The body of a servo motor holds the stator and joins two end shields. Distances run rearward from its front end; angles are seen from the rear, counter-clockwise from the right.

1. Shield faces lie at 0 and 112 mm. Their spigots, each with an O-ring, are 122.9 mm (front) and 119.9 mm (rear) across and 5 mm long.
2. The stator core, 119.94 mm across, lies from 24.5 to 94.5 mm. A 4 mm pin on top, at 88 mm, clocks it.
3. M6 tie bolts pass on a 134 mm circle at 30, 120, 210 and 300 degrees; 6 mm dowels sit at 240 (front) and 330 (rear).
4. M8 screws with 13 mm heads, on a 145 mm circle at 45 degrees, are tightened from behind.
5. On top, 65 mm above the axis: a connector block with M3 screws 31.75 mm apart in a square centred at 88 mm, a lead bush 17.8 x 8.8 mm at 101.5 mm, an M4 earth screw at 69 mm.
6. It sheds about 180 W to 40 °C air and the front shield, and carries 14.3 N m.
7. 6,000 a year.

The section is the same along the whole length, so I extrude it in 6063-T6, which also conducts heat well, and cut it to 112 mm.

The outline is a 130 mm square with a scallop of 15 mm radius in each corner. The scallop comes to 65.6 mm from the axis. The screws stand at 72.5 mm, so a 13 mm head has 0.4 mm to spare. Three grooves on either side of each scallop, 3 mm wide and 2 mm deep, add about 75 mm to the cooled outline.

The profile's bore is 117 mm. It is turned out to 123 mm for the front spigot and to 120 mm from the rear, which leaves a 1.5 mm step at 24.5 mm that stops the core. The wall over the core is 5 mm at its thinnest on the flats. The 0.06 mm of play round the core is for glue.

The lead window, pin hole and threads are milled from the top in one setting. Paint covers the outside, but not the fits or the earth and block seats.

CAD program (build123d, mm):

```python
"""Frame: z runs rearward from its front end, y is up.

The sizes named _Z count from the motor's mounting face, which lies FLANGE_T (13) ahead of that end.
"""

import math
from build123d import *

LEAD = 0.5                  # lead-in chamfer
EDGE_BREAK = 0.3            # on the cut edges that a hand meets
SIDE = 130
FLANGE_T = 13
TIE_PCD, TIE_ANGLE, TIE_HOLE = 134, 30, 7
SPIGOT_L = 5
DOWEL_L = 10
DOWEL_DRILL = 5.7
DOWEL_TIGHT = 5.98
FRAME_L, SCALLOP, SCALLOP_R, EDGE_R = 112, 23, 15, 1
GROOVE_FIRST, GROOVE_PITCH, GROOVES, GROOVE_W, GROOVE_H, GROOVE_R = 25, 6, 3, 3, 2, 0.5
FRONT_REGISTER, EXTRUDED_BORE, STATOR_D = 123, 117, 120
WINDOW_Z = 114.5
WINDOW = (18, 9)
PIN_Z = 101
PIN_TIGHT = 3.98
EARTH_Z = 82
CORE_Z = 37.5
POWER_Z = 101
POWER = dict(flange=41.3, holes=31.75, thread=34.9, back=31.75, height=21, rings=[(0, 1), (9.5, 7)], pin=2.4)     # 1 3/8-18 UNEF
AXIS_H = SIDE / 2


def tan(degrees):
    return math.tan(math.radians(degrees))


def polar(radius, degrees):
    return radius * math.cos(math.radians(degrees)), radius * math.sin(math.radians(degrees))


def circle_of(diameter, count, first=0):
    return [polar(diameter / 2, first + 360 * k / count) for k in range(count)]


def square_of(side):
    return [(x * side / 2, y * side / 2) for x, y in ((1, 1), (-1, 1), (-1, -1), (1, -1))]


TIE_HOLES = circle_of(TIE_PCD, 4, TIE_ANGLE)
SPARE_HOLES = circle_of(TIE_PCD, 4, 90 - TIE_ANGLE)
FRONT_DOWEL, REAR_DOWEL = SPARE_HOLES[2:]


def rounded_path(corners, closed=False):
    """Lines through (point, radius), with an arc of that radius in each corner."""
    points, pieces = [c[0] for c in corners], []
    for k, (point, radius) in enumerate(corners):
        if radius:
            come, go = (point - points[k - 1]).normalized(), (points[(k + 1) % len(points)] - point).normalized()
            back = radius * tan(come.get_angle(go) / 2)
            pieces.append((point - come * back, point + go * back, come))
        else:
            pieces.append((point, point, None))
    with BuildLine() as path:
        for k, (start, end, heading) in enumerate(pieces):
            if (k or closed) and (start - pieces[k - 1][1]).length > 1e-6:
                Line(pieces[k - 1][1], start)
            if heading is not None:
                TangentArc(start, end, tangent=heading)
    return path.wire()


def outline(*corners, plane=Plane.XY):
    """A closed outline through (x, y) or (x, y, corner radius)."""
    face = Face(rounded_path([(Vector(x, y), sum(radius)) for x, y, *radius in corners], closed=True))
    return plane * Sketch([face if face.normal_at().Z > 0 else -face])


def half_section(*corners):
    """Half of a turned shape: (radius, z) or (radius, z, corner radius)."""
    return outline(*corners, plane=Plane.XZ)


def turned(*corners):
    return Solid.revolve(half_section(*corners).face(), 360, Axis.Z)


def reamed_hole(d, pilot, depth):
    """A blind hole, reamed to depth and drilled 1 deeper, from z = 0 downward."""
    return turned((0, 0), (d / 2, 0), (d / 2, -depth), (pilot / 2, -depth), (pilot / 2, -depth - 1), (0, -depth - 1 - pilot / 2 / tan(70)))


def rims(part, *heights):
    """The outer edges of the widest flat face at each height."""
    faces = part.faces().filter_by(Plane.XY)
    return [edge for z in heights for edge in faces.filter_by_position(Axis.Z, z - 0.01, z + 0.01).sort_by(lambda face: face.bounding_box().size.X)[-1].outer_wire().edges()]


def body_corners():
    """The square with its four scallops, which leave room for the mounting bolts."""
    a, b = SIDE / 2, SIDE / 2 - SCALLOP
    quarter = [(a, b, EDGE_R), (b, b, SCALLOP_R), (b, a, EDGE_R)]
    return four_times(quarter)


def four_times(quarter):
    corners = []
    for _ in range(4):
        corners += quarter
        quarter = [(-y, x, r) for x, y, r in quarter]
    return corners


def frame_corners():
    """The extruded outline: the body's, with six cooling grooves in each side."""
    top, floor, grooves = SIDE / 2, SIDE / 2 - GROOVE_H, []
    middles = [GROOVE_FIRST + k * GROOVE_PITCH for k in range(GROOVES)]
    for x in sorted(middles + [-m for m in middles], reverse=True):
        right, left = x + GROOVE_W / 2, x - GROOVE_W / 2
        grooves += [(right, top, GROOVE_R), (right, floor, GROOVE_R), (left, floor, GROOVE_R), (left, top, GROOVE_R)]
    return four_times(body_corners()[:3] + grooves)


def frame_bore_corners():
    """From the front end to the rear end; the stator stops on the step."""
    front, rear, waist, step = FRONT_REGISTER / 2, STATOR_D / 2, EXTRUDED_BORE / 2, CORE_Z - FLANGE_T
    return [(front + LEAD, 0), (front, 1.2), (front, SPIGOT_L + 1), (waist, SPIGOT_L + 1), (waist, step), (rear, step), (rear, FRAME_L - 1.2), (rear + LEAD, FRAME_L)]


top = Plane((0, AXIS_H, -FLANGE_T), x_dir=(-1, 0, 0), z_dir=(0, 1, 0))       # its y is the distance from the mounting face
with BuildPart() as frame:
    extrude(outline(*frame_corners()), FRAME_L)
    chamfer(rims(frame, 0, FRAME_L), EDGE_BREAK)
    revolve(half_section((0, 0), *frame_bore_corners(), (0, FRAME_L)), Axis.Z, mode=Mode.SUBTRACT)
    with Locations(*TIE_HOLES):
        Hole(TIE_HOLE / 2)
    with BuildSketch(top):      # lead window, stator pin, earth screw and the block's screws
        with Locations((0, WINDOW_Z)):
            SlotOverall(*WINDOW)
        with Locations((0, PIN_Z)):
            Circle(PIN_TIGHT / 2)
        with Locations((0, EARTH_Z)):
            Circle(4 / 2)
        with Locations(*[(x, POWER_Z + y) for x, y in square_of(POWER["holes"])]):
            Circle(3 / 2)
    extrude(amount=-12, mode=Mode.SUBTRACT)
    with Locations(Plane((*FRONT_DOWEL, 0), z_dir=(0, 0, -1)), (*REAR_DOWEL, FRAME_L)):
        add(reamed_hole(DOWEL_TIGHT, DOWEL_DRILL, DOWEL_L / 2), mode=Mode.SUBTRACT)

result = frame.part
```
